- Job: carry a small gearmotor inside a toy robot; the motor can stall at 40 N mm.
- Datum: middle of the wall's foot, on the floor; x to the robot's left.
- Motor bracket on the front face: 2.3 mm screws come from behind at (16.2, 25.7) and (−12.2, 15.3).
- Cell holder behind, over a 2.5 mm spacer plate: its 2.3 × 6 mm screws arrive at (6.5, 22) and (−9.5, 22), with 2 mm of length left for this wall. The gearbox lies against the front face.
- Side walls: inner faces at x = ±27.5, slots 12 × 2.7 mm at height 31.3. The right one has a 2.4 mm screw hole at height 20.3.
- Floor: slot 12 × 2.7 mm at x = −11.
- The head's rear edge sweeps down to height 46.9 above this wall.
- Built by children, who must see which way round it goes. 20,000 a year.

A stalled motor gives only 40 N mm, so 2.5 mm plywood is stiff enough, and the laser places every hole in one setting.

The two bracket holes are 2.4 mm, so those screws pass freely and pull the bracket toward the wall. The two holder holes are 1.8 mm pilots, because those screws must bite here. With 2 mm of screw in a 2.5 mm wall, the tips stay 0.5 mm short of the gearbox.

Three 12 mm tabs, one per side and one in the floor, have relief cuts that let them spring into their slots. A slit in the right edge takes the side screw.

I stop the wall at 46.5 mm, 0.4 mm under the head's sweep. The hole pattern is easy to misread, so a 4 × 5 mm notch marks the lower left corner.

CAD program (CadQuery, mm):

```python
"""Motor wall, drawn flat: x to the robot's left, y up from the ground, so that the brief's datum is at y = 28. The rear face lies on z = 0, the front face on z = T."""

import cadquery as cq

T = 2.5  # three-ply basswood
TAB_GRIP = 0.08  # a tab is so much longer than its slot
TAB_LEAD = 0.3  # lead-in on a tab's corners
RELIEF_W = 0.3  # the cuts that let a tab spring
RELIEF_IN = 2.2  # from the tab's edge
RELIEF_DEEP = 2  # past the shoulder
RELIEF_TURN = 2.6
SLIT_W, SLIT_L = 1.6, 4  # takes a screw in a plate's edge
PILOT_D, CLEAR_D = 1.8, 2.4
PAD_T = 2
LEG_H = 21
BODY_H = 47
FOOT_TOP = PAD_T + T
FLOOR_Z = FOOT_TOP + LEG_H
BODY_Z = FLOOR_Z + T
NECK_Z = BODY_Z + BODY_H
OUT_X = 30
IN_X = OUT_X - T
INSIDE_Y = 29
MOTOR_W = 22.5
CAM_AXIS = (INSIDE_Y - MOTOR_W / 2, 64.3)
WALL_TAB_Z, WALL_TAB_L, WALL_SCREW_Z, WALL_FOOT_X, WALL_TOP = 59.3, 12, 48.3, -11, NECK_Z - 0.5
WALL_NOTCH = (4, 5)  # marks the wall's lower left corner
MOTOR_X = 2
NUB_AT = -11
BRACKET_SCREW_X = 14.2
BRACKET_SCREW_Z = 5.2
BRACKET_Z = CAM_AXIS[1] + NUB_AT - BRACKET_SCREW_Z + 0.4
BRACKET_SCREWS = [(MOTOR_X + s * BRACKET_SCREW_X, BRACKET_Z + s * BRACKET_SCREW_Z) for s in (1, -1)]
HOLDER_AT = (-1.5, 50)
HOLDER_SCREW_X = 8
UPRIGHT = (True, False, False)
SIDES = (1, -1)  # left, right
HOLDER_SCREWS = [(HOLDER_AT[0] + s * HOLDER_SCREW_X, HOLDER_AT[1]) for s in SIDES]


def down(x, y):
    return cq.Location((x, y, 0), (0, 0, 1), 180)


def outward(x, y):
    return cq.Location((x, y, 0), (0, 0, 1), -90 if x > 0 else 90)


def tab(length):
    """A tab that stands on the origin and points to +y."""
    return (
        cq.Workplane("XY")
        .box(length + TAB_GRIP, T, T, centered=UPRIGHT)
        .edges("|Z and >Y")
        .chamfer(TAB_LEAD)
    )


def reliefs(length):
    """The two cuts that make the edges of that tab springy fingers."""
    x = length / 2 - RELIEF_IN
    hook = (
        cq.Workplane("XY")
        .box(RELIEF_TURN, RELIEF_W, T, centered=(False, True, False))
        .translate((x - RELIEF_W / 2, -RELIEF_DEEP, 0))
    )
    return (
        cq.Workplane("XY")
        .box(RELIEF_W, RELIEF_DEEP + T, T, centered=UPRIGHT)
        .translate((x, -RELIEF_DEEP, 0))
        .union(hook)
        .mirror("YZ", union=True)
    )


def with_tabs(blank, tabs, slits=()):
    """The blank with its sprung tabs, each as (place, length), and the slits for screws in its edges."""
    for place, length in tabs:
        blank = blank.union(tab(length).val().moved(place))
        blank = blank.cut(reliefs(length).val().moved(place))
    slit = cq.Workplane("XY").box(SLIT_W, SLIT_L, T, centered=UPRIGHT).translate((0, -SLIT_L, 0))
    for place in slits:
        blank = blank.cut(slit.val().moved(place))
    return blank


notch = (
    cq.Workplane("XY")
    .box(*WALL_NOTCH, T, centered=False)
    .translate((IN_X - WALL_NOTCH[0], BODY_Z, 0))
)
blank = (
    cq.Workplane("XY")
    .box(2 * IN_X, WALL_TOP - BODY_Z, T, centered=UPRIGHT)
    .translate((0, BODY_Z, 0))
    .cut(notch)
    .cut(cq.Workplane("XY").pushPoints(BRACKET_SCREWS).circle(CLEAR_D / 2).extrude(T))
    .cut(cq.Workplane("XY").pushPoints(HOLDER_SCREWS).circle(PILOT_D / 2).extrude(T))
)
tabs = [(outward(s * IN_X, WALL_TAB_Z), WALL_TAB_L) for s in SIDES] + [(down(WALL_FOOT_X, BODY_Z), WALL_TAB_L)]

result = with_tabs(blank, tabs, [outward(-IN_X, WALL_SCREW_Z)])
```
